This is the base of a small ducted quadcopter, and everything bolts to it. Positions are in mm from the body's centre, x across and y aft.

- **Motors:** axes at (±58.7, ±45.9). Each has four M2 screws on a 12 mm circle. A 6 mm clip spins under its foot, and the shaft ends 2.1 below the foot.
- **Guards:** three M2 screws, 38 from each motor axis. One is outboard on a line swept 19° toward nose or tail; two are inboard, 10° either side of that line.
- **M3 posts:** (±11, -72), (±11.7, -26.5), (±11.7, 28), (±8, 81.5).
- **Boards:** 20 x 20 M2 about (0, 0) and (0, 54); 30.5 x 30.5 M3 about (0, 0).
- **Camera tabs:** 3.5 fore and aft by 2 across, 2.5 deep, at (±10.5, -61 ±3.6).

A corner landing puts 100 N on a foot 28 outboard of the motor. Bare solder joints and radio aerials sit close by. Keep the propellers' wash clear. We build 5,000 a year.

The plate has to be strong in bending, yet it must neither short the boards nor screen the aerials. I choose woven glass-epoxy, drilled and routed, with the arms in one piece with the body.

The landing load sets the thickness. Each arm is 11 mm wide from 29.5 mm inboard of the motor, so 100 N acts on a 57.5 mm lever: 100 x 57.5 / (11 x 4² / 6) = 196 MPa at 4 mm. The laminate bears about 400 MPa along its weave. But the arms lie 19° off the weave, two each way, so turning the sheet cannot suit them all, and there it bears only about 260 MPa. At 3 mm an arm would see 350 MPa and hold only about 75 N of the 100 N, so the fourth millimetre is worth its 14 g. The 4 mm also hides the shaft end, and a 6.6 mm hole clears the spinning clip. The motor screws are M2 x 6 and bite 2 mm in the motor's foot; 8 mm ones would reach the windings.

Arms widen to 19.4 mm at the root and narrow to 7 mm beyond the motor, where they only carry foot and guard. Windows lighten the body but leave solid 17 mm bands near the arm roots. Camera slots are 5 x 2.2 mm, so square tabs clear their round ends.

The part in build123d (millimetres):

```python
"""Bottom plate."""

import math
from build123d import *

WHEELBASE, DIAGONAL_ANGLE, ARM_SWEEP = 149, 38, 19
MOTOR_X = WHEELBASE / 2 * math.cos(math.radians(DIAGONAL_ANGLE))
MOTOR_Y = WHEELBASE / 2 * math.sin(math.radians(DIAGONAL_ANGLE))
ROTORS = {"front left": (1, -1, 1, -17, -20), "front right": (-1, -1, -1, 0, -52),
          "rear right": (-1, 1, 1, -17, -85), "rear left": (1, 1, -1, 31, -25)}
BOTTOM_T = 4  # the arms cross the weave at 19 degrees, where 3 would break in a 100 N landing
M2_CLEAR, M3_CLEAR = 2.2, 3.2
NOSE_POST, FRONT_POST, TAIL_POST = (11, -72), (11.7, -26.5), (8, 81.5)
REAR_POST = (11.7, 28)
STANDOFFS = [(s * x, y) for x, y in (NOSE_POST, FRONT_POST, REAR_POST, TAIL_POST) for s in (1, -1)]
CORNER_R, WINDOW_R = 2, 0.8
BOTTOM_HALF = [(4.5, -74.5), (9, -77), (14.3, -77), (14.3, -66), (13.4, -60), (13.4, -30), (19, -24), (19, 24),
               (13.2, 30), (13.2, 68), (11.6, 85.3), (4.9, 85.3), (3, 83)]
BOTTOM_PAIRS = [[(2, -35), (7, -37), (8.8, -52), (2, -53)], [(9, -4), (14.5, -9), (14.5, 9), (9, 4)], [(2, 35), (7, 37), (7, 47), (2, 47)],
                [(2, 60), (6.5, 60), (8.5, 70), (7.5, 76), (2, 76)]]
BOTTOM_MIDDLES = [[(3, -18), (6.5, -14), (6.5, 14), (3, 18)]]
ARM_HALF = [(-54, 9.7), (-34.5, 9.7), (-29.5, 5.5), (0, 5.5)]
ARM_TIP_W, MOTOR_PAD_D, CLIP_HOLE_D = 7, 18, 6.6
STACK_PITCH, WIDE_STACK_PITCH = 20, 30.5  # the standard 20 x 20 M2 and 30.5 x 30.5 M3 board patterns
BRACE_Y = 54
CAMERA_W = 19
CAMERA_Y = -61
CHEEK_T = 2
TAB_PITCH = 7.2
TAB_PLAY = 0.1
TAB_SLOT_L = 5
CHEEK_X = (CAMERA_W + CHEEK_T) / 2
BOSS_AT = 38
BOSS_ANGLES = (0, 170, 190)
FOOT_PCD = 12


def polar(radius, angle):
    return radius * math.cos(math.radians(angle)), radius * math.sin(math.radians(angle))


def square(pitch, y=0):
    return [(sx * pitch / 2, y + sy * pitch / 2) for sx in (1, -1) for sy in (-1, 1)]


def whole(half):
    """A symmetric outline from its +x half."""
    return half + [(-x, y) for x, y in reversed(half)]


def arm_place(side, end, z=0):
    """On a motor's axis, with x pointing outward along its arm."""
    sweep = side * end * ARM_SWEEP
    return Location((side * MOTOR_X, end * MOTOR_Y, z), (0, 0, sweep if side > 0 else 180 + sweep))


def on_arms(points):
    return [tuple((arm_place(side, end) * Pos(*p)).position)[:2] for side, end, *_ in ROTORS.values() for p in points]


MOTOR_HOLES = [polar(FOOT_PCD / 2, 45 + 90 * k) for k in range(4)]
BOSSES = [polar(BOSS_AT, angle) for angle in BOSS_ANGLES]
TABS = [(s * CHEEK_X, CAMERA_Y + e * TAB_PITCH / 2) for s in (1, -1) for e in (1, -1)]


def corners(sketch):
    """The vertices of a sketch at which its edges do not run on smoothly."""
    def way(edge, vertex):
        return edge.tangent_at(0 if (edge.position_at(0) - Vector(vertex)).length < 1e-4 else 1)
    found = []
    for vertex in sketch.vertices():
        a, b = [e for e in sketch.edges() if any((Vector(v) - Vector(vertex)).length < 1e-4 for v in e.vertices())]
        if abs(way(a, vertex).dot(way(b, vertex))) < 0.9999:
            found.append(vertex)
    return found


def rounded(points, radius):
    """A polygon with rounded corners, facing up."""
    if sum(a[0] * b[1] - a[1] * b[0] for a, b in zip(points, points[1:] + points[:1])) < 0:
        points = points[::-1]
    with BuildSketch() as shape:
        Polygon(*points, align=None)
        fillet(corners(shape.sketch_local), radius)
    return shape.sketch


def windows(pairs, middles):
    outlines = [[(s * x, y) for x, y in pair] for pair in pairs for s in (1, -1)] + [whole(half) for half in middles]
    return [rounded(outline, WINDOW_R) for outline in outlines]


def tab_slots():
    with BuildSketch() as slots:
        with Locations(*TABS):
            SlotOverall(TAB_SLOT_L, CHEEK_T + 2 * TAB_PLAY, rotation=90)
    return slots.sketch


with BuildSketch() as arm:
    Polygon(*[(u, -v) for u, v in ARM_HALF], *reversed(ARM_HALF), align=None)
    Circle(MOTOR_PAD_D / 2)
    with Locations((BOSS_AT / 2, 0)):
        SlotCenterToCenter(BOSS_AT, ARM_TIP_W)
with BuildPart() as plate:
    with BuildSketch() as outline:
        Polygon(*whole(BOTTOM_HALF), align=None)
        with Locations(*[arm_place(side, end) for side, end, *_ in ROTORS.values()]):
            add(arm.sketch)
        fillet(corners(outline.sketch_local), CORNER_R)
        add(windows(BOTTOM_PAIRS, BOTTOM_MIDDLES), mode=Mode.SUBTRACT)
        add(tab_slots(), mode=Mode.SUBTRACT)
    extrude(amount=BOTTOM_T)
    with Locations(*STANDOFFS, *square(WIDE_STACK_PITCH)):
        Hole(M3_CLEAR / 2)
    with Locations(*on_arms(MOTOR_HOLES + BOSSES), *square(STACK_PITCH), *square(STACK_PITCH, BRACE_Y)):
        Hole(M2_CLEAR / 2)
    with Locations(*on_arms([(0, 0)])):
        Hole(CLIP_HOLE_D / 2)

result = plate.part
```
